Four 5 mm leads pass through the fast hollow shaft of a robot's forearm joint. This part shields them and turns slowly with the forearm. Distances run back from the front face of the forearm's flange.

- Flange: bore 27, 10.5 deep from its front face. The part is put in from the front and stays for good.
- Hollow shaft: bore 29, up to 3,333 rpm.
- A lip seal for a 26 mm shaft sits in a fixed plate from 84 to 88 and holds fluid grease. Behind it the plate has a 27 hole, to 92.
- Motion: ±190° at up to 400°/s.
- The running surface must stay true to the seal although only the far end is held.
- 300 a year.

The part is held at one end and sealed at the other, more than 80 mm away, so squareness at the flange matters most. A collar 34 across and 2 thick seats on the flange's face. The 27 seat behind it is a slip fit with 0.04 of play, filled with retaining compound. The collar, held down while the bond cures, sets the direction.

It is turned from S235, whose low carbon suits case-hardening. The last 12 mm are hardened to 56 HRC and ground to 26 for the lip. The case is only 0.3 deep in a wall of 1.5, so the core stays tough. A 1.5 long taper from 24.8 leads into the seal.

Between track and seat the tube is 26.4 across and clears the fast shaft by 1.3. The bore is 23, with broken edges for the leads. Behind the collar it is 91 long and so ends inside the plate.

CAD program (CadQuery, mm):

```python
"""J4 liner. z = 0 is its free end, and z runs forward: the flange's front face, from which the brief measures back, is at z = 91."""

import cadquery as cq

FIT = 0.04
RED4_OUT_Z = 21
NOSE_X = 122
LINER_D, LINER_BORE, LINER_X, LINER_SEAL = 27, 23, 65, (26, 34, 4)
OUT4_X = NOSE_X + RED4_OUT_Z
ROOT_X = OUT4_X + 10

TRACK_STEP = 0.2  # up from a ground seal track to the turned shank
LINER_L = ROOT_X + 3 - LINER_X  # under the collar
LINER_COLLAR_D, LINER_COLLAR_T = 34, 2  # it seats on the J4 flange, and so holds the track true to the seal
LINER_END = LINER_L + LINER_COLLAR_T
LINER_TRACK = 12  # from the free end: hardened and plunge-ground under the seal's lip
LINER_SECTION = [
    (LINER_BORE / 2 + 0.5, 0),
    (LINER_SEAL[0] / 2 - 0.6, 0),
    (LINER_SEAL[0] / 2, 1.5),
    (LINER_SEAL[0] / 2, LINER_TRACK),
    (LINER_SEAL[0] / 2 + TRACK_STEP, LINER_TRACK + 1),
    (LINER_SEAL[0] / 2 + TRACK_STEP, LINER_L - 12),
    ((LINER_D - FIT) / 2, LINER_L - 11),
    ((LINER_D - FIT) / 2, LINER_L),
    (LINER_COLLAR_D / 2, LINER_L),
    (LINER_COLLAR_D / 2, LINER_END),
    (LINER_BORE / 2 + 0.7, LINER_END),
    (LINER_BORE / 2, LINER_END - 0.7),
    (LINER_BORE / 2, 0.5),
]

result = cq.Workplane("XZ").polyline(LINER_SECTION).close().revolve(360, (0, 0), (0, 1))
```
